- Keeps dust and splashes out of the joint between a robot's milled body and the battery pan screwed up against it.
- The body's rim is 4 mm wide. From the centre, its outside runs at 144 mm along the middle 144 mm of each side, at 135 mm beside that, and at 169 mm across the corners. Toward the ends of each middle stretch the rim thickens inward: its inside slopes from 140 to 131 mm between 53 and 62 mm off the middle, at the nose between 65 and 74 mm.
- At the nose the rim turns in round a notch, 68 mm wide and back to y -95.5, with a 5 mm rim behind it and two bearing plates 11 mm thick beside it.
- Ten M4 screws pass through the joint: (±66.5, 137), (±137, ±66.5), (±39, -126), (±39, -103). Round each stands a metal land, 6.5 mm across and 1 mm high, which sets the gap.
- The pan comes off for battery changes and must keep its seal with it.
- 200 a year; oil and water outside.

The lands fix the closed gap at 1 mm, so the free thickness decides the squeeze. I use 1.5 mm closed-cell neoprene foam, which stands water and splashes of oil, pressed by a third. It is self-adhesive, so it stays on the pan when that comes off.

It is one closed ring, cut flat on a knife plotter; a laser would drive hydrogen chloride out of the neoprene. There are no butt joints to leak, and 200 a year doesn't need a die.

The ring is 6 mm wide and starts 0.5 mm inside the outer edge, so it doesn't show or peel. That covers the 4 mm rim with 2.5 mm to spare inward, 1.5 behind the notch, if it is stuck on slightly off. It widens at the six side screws and under the bearing plates, so foam surrounds every screw. The holes are 7.2 mm, which clears the 6.5 mm lands by 0.35 mm all round. Foam caught on top of a land would hold the joint open.

The model, in build123d:

```python
"""Tray gasket."""

import math
from build123d import *

BLOCK = 144  # centre to the face of each of the four side blocks
BLOCK_HALF = 72
RECESS = 135  # centre to the wall beside a block
STEP_R = 6.5
CORNER_WALL = 169  # centre to the wall that carries a motor
EDGE_R = 0.5
POST_FROM, POST_TO = 53, 62  # where the wall thickens for the tray screws
BAY_FROM, BAY_TO = 65, 74  # the same behind the headlights
NOTCH_HALF, NOTCH_Y, NOTCH_R = 34, -95.5, 2.5
CHEEK_T = 11
CHEEK_X = NOTCH_HALF + CHEEK_T
POST_SCREW = (66.5, 137)
CHEEK_FOOT_X, CHEEK_FOOT_Y = 39, (-126, -103)
GASKET_T = 1.5
GASKET_INSET = 0.5
GASKET_W = 6
LAND_HOLE = 7.2


def quarter_turn(points, turns):
    for _ in range(turns):
        points = [(-p[1], p[0], *p[2:]) for p in points]
    return points


def across(points):
    """A run of corners, followed by its mirror image in x."""
    return [*points, *[(-p[0], *p[1:]) for p in reversed(points)]]


def outline(points):
    """A sketch through corners (x, y) or (x, y, fillet radius)."""
    with BuildSketch() as sketch:
        Polygon(*[p[:2] for p in points], align=None)
        for radius in sorted({p[2] for p in points if len(p) > 2}):
            fillet([sketch.vertices().sort_by_distance((p[0], p[1], 0))[0] for p in points if p[2:] == (radius,)], radius)
    return sketch.sketch


def corner_x(wall, inset):
    """Where a wall at that distance from the centre meets the corner wall."""
    return (CORNER_WALL - inset) * math.sqrt(2) - wall


def plan(inset=0):
    """The shell seen from above, drawn in by inset."""
    block, recess, half = BLOCK - inset, RECESS - inset, BLOCK_HALF - inset
    blunt = [EDGE_R - inset] if inset < EDGE_R else []
    side = [(corner_x(recess, inset), recess), (half, recess, STEP_R + inset), (half, block, *blunt)]
    nose = side + [(NOTCH_HALF + inset, block, *blunt), (NOTCH_HALF + inset, -NOTCH_Y - inset, NOTCH_R + inset)]
    return outline([p for k in range(4) for p in quarter_turn(across(nose if k == 2 else side), k)])


POST_SCREWS = [p for k in (0, 1, 3) for p in quarter_turn(across([POST_SCREW]), k)]
FOOT_SCREWS = [(side * CHEEK_FOOT_X, y) for side in (-1, 1) for y in CHEEK_FOOT_Y]

inset = GASKET_INSET + GASKET_W
block, recess = BLOCK - inset, RECESS - inset
side = [(corner_x(recess, inset), recess), (POST_TO, recess), (POST_FROM, block)]
nose = [side[0], (BAY_TO - 2, recess), (BAY_FROM - 2, block), (CHEEK_X + 1, block), (CHEEK_X + 1, -NOTCH_Y - inset)]
with BuildPart() as gasket:
    extrude(plan(GASKET_INSET), GASKET_T)
    extrude(outline([(*p, 2) for k in range(4) for p in quarter_turn(across(nose if k == 2 else side), k)]), GASKET_T, mode=Mode.SUBTRACT)
    with Locations(*POST_SCREWS, *FOOT_SCREWS):
        Hole(LAND_HOLE / 2)

result = gasket.part
```
